- The right-hand rear deck skin of a submersible, part of a round fairing.
- Datum: the fairing's axis and this panel's front edge.
- Outside radius: 1394 mm at the front, 1290 at 1000 mm aft, 1036 at 2000.
- It is bonded to the deck ahead, to its opposite half on the centreline, and to the side skin 950 mm above the axis.
- A fin 132 mm wide rises through the centreline from 965 mm aft.
- A 0.9 kg beacon stands 470 mm aft, 2° off the crown, on an M12 stud 22 mm long with a nut beneath.
- People walk on it. Foam lies 28 mm inside the outer surface.
- Floods freely; sun, salt and cold water. Two a year.

The sea is on both sides of this skin, so it carries feet and not depth. I use 10 mm ASA, formed over a buck and routed to its edges. Foam sits 18 mm below the inner face, so a heavy step bends the sheet onto something solid before it goes far.

The panel ends where the fairing's radius falls to 950 mm, about 2230 mm aft, so its lower edge runs out to a point. Each bonded edge is cut back by half a glue line, 0.09 mm.

Along the centreline the router opens a slot 68 mm wide from 962 mm aft, which clears the fin's side by 2 mm. Its inside corner has a 10 mm radius.

The beacon's hole is tapped M12 square to the surface. The stud's 22 mm passes the 10 mm skin and fills a 10.8 mm nut, which takes the load off the plastic thread.

CAD program (CadQuery, mm):

```python
"""Starboard aft deck. The x axis is the fairing's axis and runs aft; this panel's front edge is at x = 3700. Starboard is +y, up is +z."""

from math import asin, ceil, cos, degrees, radians, sin
import cadquery as cq

NOSE_X, TAIL_X = -20, 7010
HULL_LINES = [(1540, 55), (1180, 22), (1450, 6), (9500, 0), (21000, -6), (6000, -16), (5400, -34), (350, -60)]  # tangent arcs: radius, heading at its end
HULL_BAND = 140  # each arc is revolved in bands of this length
DECK_SKIN = 10
DECK_Z = 950
BOND = 0.18  # glue line between panels
DECK_SEAMS = (1520, 2750, 3700)  # x of the joints between the deck's panels; the last is this panel's front edge
KEEL_GAP = 68  # half the slot that fin and skeg stand in
CUT_R = 10  # inside corners of routed openings
BEACON_X, BEACON_LEAN, BEACON_STUD = 4170, 2, 12
FIN_X = 4665


def sind(a):
    return sin(radians(a))


def cosd(a):
    return cos(radians(a))


def hull_arcs():
    """Centre, radius and the two headings of each arc of the hull's lines."""
    x, r, start, arcs = NOSE_X, 0, 90, []
    for radius, end in HULL_LINES:
        cx, cr = x + radius * sind(start), r - radius * cosd(start)
        arcs.append((cx, cr, radius, start, end))
        x, r, start = cx - radius * sind(end), cr + radius * cosd(end), end
    return arcs


def on_arc(arc, heading, inset=0):
    return arc[0] - (arc[2] - inset) * sind(heading), arc[1] + (arc[2] - inset) * cosd(heading)


def station(x, inset=0):
    """The hull's radius and heading at x, so far inside the skin."""
    arc = next(a for a in hull_arcs() if on_arc(a, a[4], inset)[0] >= x)
    heading = degrees(asin((arc[0] - x) / (arc[2] - inset)))
    return on_arc(arc, heading, inset)[1], heading


def hull_run(first, last, inset, band):
    """The lines between two headings, as three points for each arc."""
    run = []
    for arc in hull_arcs():
        a, b = min(arc[3], first), max(arc[4], last)
        count = ceil(arc[2] * radians(a - b) / band)
        run += [[on_arc(arc, a + (b - a) * (k + f) / count, inset) for f in (0, 0.5, 1)] for k in range(count)]
    return run


def on_hull(x, lean, inset=0):
    """A frame on the fairing, so many degrees to starboard of the crown; z looks out."""
    r, heading = station(x)
    return (
        cq.Location((0, 0, 0), (1, 0, 0), -lean)
        * cq.Location((x, 0, r))
        * cq.Location((0, 0, 0), (0, 1, 0), -heading)
        * cq.Location((0, 0, -inset))
    )


def hull_band(first, last, outer, inner, band):
    """The lines between two headings, from one inset to another."""
    runs = [hull_run(first, last, inset, band) for inset in (outer, inner)]
    shape = cq.Sketch()
    for points in runs[0] + runs[1]:
        shape = shape.arc(*points)
    return (
        shape
        .segment(runs[0][0][0], runs[1][0][0])
        .segment(runs[0][-1][2], runs[1][-1][2])
        .assemble()
        .clean()
    )


def hull_shell(start, sweep, outer, inner, first, last):
    """Part of the body of revolution; angles run from starboard over the top."""
    return (
        cq.Workplane("XY")
        .placeSketch(hull_band(first, last, outer, inner, HULL_BAND))
        .revolve(sweep, (0, 0, 0), (1, 0, 0))
        .rotate((0, 0, 0), (1, 0, 0), start)
    )


def make_starboard_aft_deck():
    x0 = DECK_SEAMS[-1]

    # A formed panel ends half a glue line short of its neighbours.
    panel = (
        cq.Workplane("XY", origin=(x0 + BOND / 2, BOND / 2, DECK_Z + BOND / 2))
        .box(TAIL_X - x0 - BOND, 1500 - BOND, 1500 - DECK_Z - BOND, centered=False)
    )
    fin_slot = (
        cq.Workplane("XY", origin=((FIN_X - 3 + 6000) / 2, 0, 0))
        .rect(6000 - (FIN_X - 3), 2 * KEEL_GAP)
        .extrude(1600)
        .edges("|Z")
        .fillet(CUT_R)
    )
    beacon_stud = (
        cq.Workplane(cq.Plane(on_hull(BEACON_X, BEACON_LEAN, -BOND / 2 - 5)))
        .circle(BEACON_STUD / 2)
        .extrude(-30)
    )
    return (
        hull_shell(35, 110, 0, DECK_SKIN, station(x0 - 50)[1], -60)
        .intersect(panel)
        .cut(fin_slot)
        .cut(beacon_stud)
    )


result = make_starboard_aft_deck()
```
